- One sheet of one tooth in a servo motor's stator. Twelve teeth, each a 42 mm stack wound on its own, close into a ring. Datum: the motor's axis, with the tooth along x.
- Inside turns a 40 mm rotor with ten poles, at up to 6,000 rpm. The air gap is 0.5 mm, with 1 T in it.
- Coil and insulation need at least 45 mm² on each side of the tooth.
- Outside is an aluminium frame with a 76.00 mm bore. It must still centre the ring at 100 °C.
- Two 3 mm pins in line stand 1.4 mm into that bore, behind the middle of any one tooth. They must be able to hold 7.1 N m.
- Sheets must line up in the stack, and teeth with their neighbours.
- 71.4 million a year.

The field alternates at up to 500 Hz, so the sheet is thin: 0.35 mm M270-35A, stamped in a progressive die.

A tooth gathers 20.5 x 0.4 x sin 75° = 7.9 T mm. At 6 mm wide it runs at 1.3 T. Half of that flux crosses each joint, where the yoke is 3.4 mm thick, at 1.2 T. The slot keeps about 52 mm² a side.

The rim is 76.09 mm across. Of that 0.09 mm of interference, about 0.02 is left at 100 °C.

A groove behind the tooth, 3.1 mm wide and 1.6 mm deep, takes the pins with about 0.15 mm under their tips. Every sheet has it, so one die serves all twelve teeth.

A triangular tongue 0.6 mm high on one flank fits a groove in the next tooth. Two half-sheared pegs, 1.5 mm wide and 0.2 mm high, on the tooth's centre line sit in the pits of the next sheet and align the stack.

The model, in build123d:

```python
"""Stator lamination."""

import math
from build123d import *

TEETH = 12
LAYER_T = 0.35
STATOR_D, STATOR_BORE_D = 76.09, 41  # shrunk into the frame; dowels and epoxy hold it when heat takes the shrink away
RIM_GROOVE_W, RIM_GROOVE_DEPTH = 3.1, 1.6  # behind every tooth; one slides over the frame's dowels, and all fill with resin
INTERLOCK_D, INTERLOCK_H, INTERLOCK_XS = 1.5, 0.2, (25, 32)  # half-sheared pegs, each in the pit of the next sheet
TOOTH_W, TIP_W, TIP_T, NECK_X, YOKE_X = 6, 7.8, 0.7, 21.8, 33.5
TONGUE_R, TONGUE_W, TONGUE_H = 36.3, 1.4, 0.6


def polar(radius, angle):
    return radius * math.cos(math.radians(angle)), radius * math.sin(math.radians(angle))


def turned(point, angle):
    """A point or a corner (x, y, radius), turned about the axis."""
    c, s = polar(1, angle)
    return (point[0] * c - point[1] * s, point[0] * s + point[1] * c, *point[2:])


def slope(angle, length=1):
    return length * math.tan(math.radians(angle))


def round_body(*profile):
    """A body of revolution through the points (diameter, z)."""
    with BuildPart() as body:
        with BuildSketch(Plane.XZ):
            Polygon(*[(d / 2, z) for d, z in profile], align=None)
        revolve(axis=Axis.Z)
    return body.part


def pin(d, start, end, draft=0):
    """A round pin from start to end that narrows by draft on its way."""
    return round_body((0, start), (d, start), (d - 2 * slope(draft, abs(end - start)), end), (0, end))


STATOR_INTERLOCKS = [(x, 0) for x in INTERLOCK_XS]
SECTOR = 180 / TEETH  # half a segment
TIP_ANGLE = math.degrees(math.asin(TIP_W / STATOR_BORE_D))


def segment_flank(way):
    """One flank of a segment from the bore to the rim. The joint has a tongue on one flank and a groove on the other."""
    joint = [turned(point, way * SECTOR) for point in ((TONGUE_R - TONGUE_W / 2, 0), (TONGUE_R, TONGUE_H), (TONGUE_R + TONGUE_W / 2, 0), (STATOR_D / 2, 0))]
    return [polar(STATOR_BORE_D / 2, way * TIP_ANGLE), polar(STATOR_BORE_D / 2 + TIP_T, way * TIP_ANGLE), (NECK_X, way * TOOTH_W / 2),
            (YOKE_X, way * TOOTH_W / 2), (YOKE_X, way * slope(SECTOR, YOKE_X)), *joint]


RIM_GROOVE_X, RIM_GROOVE_ANGLE = STATOR_D / 2 - RIM_GROOVE_DEPTH, math.degrees(math.asin(RIM_GROOVE_W / STATOR_D))
RIM_GROOVE = [polar(STATOR_D / 2, -RIM_GROOVE_ANGLE), (RIM_GROOVE_X, -RIM_GROOVE_W / 2), (RIM_GROOVE_X, RIM_GROOVE_W / 2), polar(STATOR_D / 2, RIM_GROOVE_ANGLE)]


def segment_face():
    left, right = segment_flank(1), segment_flank(-1)
    with BuildSketch() as segment:
        with BuildLine():
            Polyline(*right)
            ThreePointArc(right[-1], polar(STATOR_D / 2, -SECTOR / 2), RIM_GROOVE[0])
            Polyline(*RIM_GROOVE)
            ThreePointArc(RIM_GROOVE[-1], polar(STATOR_D / 2, SECTOR / 2), left[-1])
            Polyline(*left[::-1])
            ThreePointArc(left[0], (STATOR_BORE_D / 2, 0), right[0])
        make_face()
    return segment.sketch


face = segment_face()
interlocks = STATOR_INTERLOCKS
last = False

with BuildPart() as sheet:
    extrude(face, LAYER_T, dir=(0, 0, 1))
    with Locations(*interlocks):
        add(pin(INTERLOCK_D, 0, LAYER_T if last else INTERLOCK_H), mode=Mode.SUBTRACT)
        if not last:
            add(pin(INTERLOCK_D, LAYER_T, LAYER_T + INTERLOCK_H))

result = sheet.part
```
